A hoist's free rope end passes through this hinged guide. Pulled straight, it does nothing; led aside, it opens the rope lock above.

Datum: its 8.3 mm stud, x toward the rope, y up, z forward from the rope's mid-plane. The 10 mm rope runs along x = 16. The stud leaves 11.5 mm for the guide, centred on z = 0. At rest it must lean against a fixed face at x = 3, y = 17. Keep clear of a cam above y = 5, up to z = 4.25, and of a jaw above y = 13.

Swinging outward by 17°, it must lift a 5.5 mm peg that rests at (41, 15) and reaches z = 9.75. A fixed plate starts at z = 10.5 and is 5 mm thick; its 6 mm curved slot, starting at (33, 2), can end the swing. The rope's end knot must stop against the guide. Sideways pull 190 N; outdoors; 5,000 a year.

Tube, hinge lug, resting finger and lifting lobe all move together, so I make them one ductile iron sand casting, parted through the tube's axis. The lobe's back and the bore's upper mouth would lock in a two-part mould, so a sand core forms them. Only the bore and stud hole are drilled.

The bore is 12 mm and opens to 15 mm at both ends, because the rope is dragged over those edges when it is led aside. Walls are about 4 mm. A 23.5 mm collar at the foot gives the knot a broad stop.

The lug is 10 mm wide, which leaves 0.75 mm of play a side. Its 6 mm finger reaches up to the fixed face and sets the rest position.

The lobe is 4 mm thick and lies between z = 5.75 and 9.75, in front of the cam's body but in line with the peg. A small ramp on its back edge leads the cam behind it if both are tilted in their play. A 4.5 mm pin on the lobe runs in the slot and ends the swing there, before the lock is forced.

The part in OpenSCAD (millimetres):

```openscad
/*
Rope guide. A tube on a lug. Led outward by the fall, its lobe lifts the cam off the rope; at rest its finger lies on the jaw's back.

The stud is not at the origin here but at GUIDE_AT, x = 4, y = -57. Z = 0 is the rope's mid-plane.
*/

$fn = 96;
eps = 0.001;

WALL = 5;
PLAY = 0.75;
EDGE_R = 1.2;
ROOT_R = 2;
DRAFT = 1.5;
HUB_W = 14.5;
PITCH_R = 20;
STUD_HOLE = 8.5;
ROOM = HUB_W + 2 * PLAY;
LANE = (WALL + ROOM) / 2;
SLOT_PIN = [37, -55];
SLOT_PIN_D = 4.5;
SLOT_PIN_R = 1.8;
JAW_BACK = 7;
GUIDE_AT = [4, -57];
GUIDE_W = 10;
GUIDE_LUG_R = 7.5;
GUIDE_SILL = -55;
GUIDE_BORE = 12;
GUIDE_MOUTH = 15;
FINGER_Y = -40;
FINGER_W = 6;
GUIDE_TOP = -48.5;
GUIDE_END = -86;
GUIDE_D = [20, 21];
COLLAR_D = 23.5;
COLLAR_H = 5;
LOBE_T = 4;
LOBE = [[21, -44.5], [29, -69], [44, -68], [53.5, -55]];
LOBE_R = 8;
LOBE_Z = LANE - PLAY - LOBE_T;
RAMP_L = 2.5;
RAMP_H = 1.5;
GUIDE_HOLES = [[GUIDE_AT, STUD_HOLE]];

function angle(v) = atan2(v.y, v.x);

// points of an arc, with or without its two ends
function arc(centre, r, start, end, ends = 1) =
    let (steps = $fn / 2)
    [for (i = [1 - ends : steps - 1 + ends])
        let (a = start + (end - start) * i / steps)
        centre + r * [cos(a), sin(a)]];

// the arc that rounds the outer corner p of a counterclockwise outline
function round_corner(before, p, after, r) =
    let (
        u = (before - p) / norm(before - p),
        v = (after - p) / norm(after - p),
        half = acos(u * v) / 2,
        centre = p + (u + v) / norm(u + v) * r / sin(half),
        start = angle(p + u * r / tan(half) - centre)
    )
    arc(centre, r, start, start + 180 - 2 * half);

module revolve_on_bore()
    translate([PITCH_R, 0, 0])
        rotate([-90, 0, 0])
            rotate_extrude()
                children();

module lobe_outline()
    polygon(concat(
        [LOBE[0]],
        round_corner(LOBE[0], LOBE[1], LOBE[2], LOBE_R),
        round_corner(LOBE[1], LOBE[2], LOBE[3], LOBE_R),
        round_corner(LOBE[2], LOBE[3], LOBE[0], ROOT_R)
    ));

// Behind its lobe the guide is open for the jaw and the cam; the bore begins there with a bell mouth.
module guide_relief() {
    r = COLLAR_D / 2;
    x = -GUIDE_BORE / 2;
    z = LOBE_Z;

    translate([PITCH_R, GUIDE_TOP + 2, 0])
        rotate([90, 0, 0])
            linear_extrude(GUIDE_TOP + 2 - GUIDE_SILL + eps)
                polygon([[-r, -r], [r, -r], [r, z], [x, z], [x + 0.5, r], [-r, r]]);

    // the mouth stops at the lobe
    difference() {
        translate([PITCH_R, GUIDE_SILL, 0])
            rotate([90, 0, 0])
                cylinder(h = 4, r1 = GUIDE_MOUTH / 2, r2 = GUIDE_BORE / 2 - 1);
        translate([0, 0, LOBE_Z])
            linear_extrude(LOBE_T)
                lobe_outline();
    }
}

module tube() {
    foot = [0, GUIDE_END - 0.5];
    collar = [[COLLAR_D / 2, GUIDE_END], [COLLAR_D / 2, GUIDE_END + COLLAR_H]];
    barrel = [[GUIDE_D[1] / 2, GUIDE_END + COLLAR_H + 1], [GUIDE_D[0] / 2, GUIDE_TOP + 1]];

    revolve_on_bore()
        polygon(concat(
            [foot],
            round_corner(foot, collar[0], collar[1], ROOT_R),
            round_corner(collar[0], collar[1], barrel[0], ROOT_R),
            barrel,
            [[0, GUIDE_TOP + 1]]
        ));
}

// the lobe, with the rim that lifts the peg
module lobe() {
    low = EDGE_R;
    high = LOBE_T - EDGE_R;
    // each point is an inset and a height
    rim = concat(
        arc([low * tan(DRAFT) + EDGE_R / cos(DRAFT), low], EDGE_R, 270, 180 - DRAFT),
        arc([high * tan(DRAFT) + EDGE_R / cos(DRAFT), high], EDGE_R, 180 - DRAFT, 90)
    );

    translate([0, 0, LOBE_Z])
        hull()
            for (p = rim)
                translate([0, 0, p[1]])
                    linear_extrude(eps)
                        offset(delta = -p[0])
                            lobe_outline();
}

// draft on the top
module top_draft() {
    size = [3 * COLLAR_D, -GUIDE_END];
    inset = COLLAR_D * tan(DRAFT);

    translate([PITCH_R, GUIDE_TOP + GUIDE_END / 2, 0])
        hull()
            for (m = [0, 1])
                mirror([0, 0, m])
                    linear_extrude(COLLAR_D, scale = [1 - 2 * inset / size.x, 1 - 2 * inset / size.y])
                        square(size, center = true);
}

// ramp that leads the cam's heel behind the lobe when both are tilted in their play
module ramp()
    translate([0, GUIDE_TOP, LOBE_Z])
        rotate([90, 0, 90])
            linear_extrude(LOBE[3].x)
                polygon([
                    [-RAMP_L - eps * RAMP_L / RAMP_H, -eps],
                    [eps, -eps],
                    [eps, RAMP_H + eps * RAMP_H / RAMP_L]
                ]);

module slot_pin() {
    h = WALL + PLAY;
    z = h - SLOT_PIN_R;
    r = SLOT_PIN_D / 2 - z * tan(DRAFT) - SLOT_PIN_R / cos(DRAFT);

    translate([SLOT_PIN.x, SLOT_PIN.y, LANE - PLAY])
        rotate_extrude()
            polygon(concat(
                [[0, -2 * eps], [SLOT_PIN_D / 2, -2 * eps], [SLOT_PIN_D / 2, 0]],
                arc([r, z], SLOT_PIN_R, DRAFT, 90),
                [[0, h]]
            ));
}

wall = PITCH_R - GUIDE_MOUTH / 2 - 0.3;
top = GUIDE_SILL - 0.5;

// the finger's two sides, from the boss to the tip
foot = [GUIDE_AT.x - 2, GUIDE_AT.y];
tip = [JAW_BACK - FINGER_W / 2, FINGER_Y];
run = tip.x - foot.x;
rise = tip.y - foot.y;
half_finger = FINGER_W / 2 * [rise, -run] / norm([run, rise]);
right = [foot + half_finger, tip + half_finger];
left = [foot - half_finger, tip - half_finger];

// The fillet between the lug's boss and a straight edge: its centre, and the edge's outward normal; side is 1 left of the edge, -1 right.
function lug_root(start, end, side) =
    let (
        along = (end - start) / norm(end - start),
        out = [-along.y, along.x] * side,
        r = GUIDE_LUG_R + EDGE_R,
        p = start + out * EDGE_R - GUIDE_AT,
        b = p * along
    )
    [GUIDE_AT + p + along * (sqrt(b * b - p * p + r * r) - b), out];

right_root = lug_root(right[0], right[1], -1);
left_root = lug_root(left[0], left[1], 1);
low_corner = [wall, GUIDE_AT.y - 12];
low_root = lug_root([GUIDE_AT.x, GUIDE_AT.y - GUIDE_LUG_R + 1], low_corner, -1);

function lug_outline(inset) =
    let (
        boss_r = GUIDE_LUG_R - inset,
        root_r = EDGE_R + inset,
        rise = top - inset - GUIDE_AT.y,
        shoulder = [sqrt(boss_r * boss_r - rise * rise), rise],
        right_a = angle(right_root[0] - GUIDE_AT),
        left_a = angle(left_root[0] - GUIDE_AT),
        low_a = angle(low_root[0] - GUIDE_AT),
        tip_a = angle(half_finger)
    )
    concat(
        [low_corner - low_root[1] * inset, [wall - inset, top - inset], GUIDE_AT + shoulder],
        arc(GUIDE_AT, boss_r, angle(shoulder), right_a, ends = 0),
        arc(right_root[0], root_r, right_a + 180, angle(-right_root[1])),
        arc(tip, FINGER_W / 2 - inset, tip_a, tip_a + 180),
        arc(left_root[0], root_r, angle(-left_root[1]), left_a - 180),
        arc(GUIDE_AT, boss_r, left_a, low_a + 360, ends = 0),
        arc(low_root[0], root_r, low_a + 180, angle(-low_root[1]))
    );

// the lug is widest at mid-plane and drafted both ways
module lug() {
    h = GUIDE_W / 2;
    middle = lug_outline(0);
    outer = lug_outline(h * tan(DRAFT));
    n = len(middle);

    polyhedron(
        points = concat(
            [for (p = outer) [p.x, p.y, -h]],
            [for (p = middle) [p.x, p.y, 0]],
            [for (p = outer) [p.x, p.y, h]]
        ),
        faces = concat(
            [[for (i = [0 : n - 1]) i]],
            [[for (i = [n - 1 : -1 : 0]) 2 * n + i]],
            [for (k = [0, n], i = [0 : n - 1]) [k + i, k + n + i, k + n + (i + 1) % n]],
            [for (k = [0, n], i = [0 : n - 1]) [k + i, k + n + (i + 1) % n, k + (i + 1) % n]]
        ),
        convexity = 6
    );
}

// bore, countersunk at the collar
module bore() {
    bore_r = GUIDE_BORE / 2;
    mouth_r = GUIDE_MOUTH / 2;

    revolve_on_bore()
        polygon([
            [0, GUIDE_END - 1],
            [mouth_r, GUIDE_END - 1],
            [mouth_r, GUIDE_END],
            [bore_r, GUIDE_END + mouth_r - bore_r],
            [bore_r, GUIDE_SILL - 1],
            [0, GUIDE_SILL - 1]
        ]);
}

module guide()
    difference() {
        union() {
            difference() {
                intersection() {
                    union() {
                        difference() {
                            tube();
                            guide_relief();
                        }
                        lobe();
                    }
                    top_draft();
                }
                ramp();
            }
            slot_pin();
            lug();
        }

        for (hole = GUIDE_HOLES)
            translate(hole[0])
                cylinder(h = 2 * GUIDE_W, d = hole[1], center = true);

        bore();
    }

guide();
```
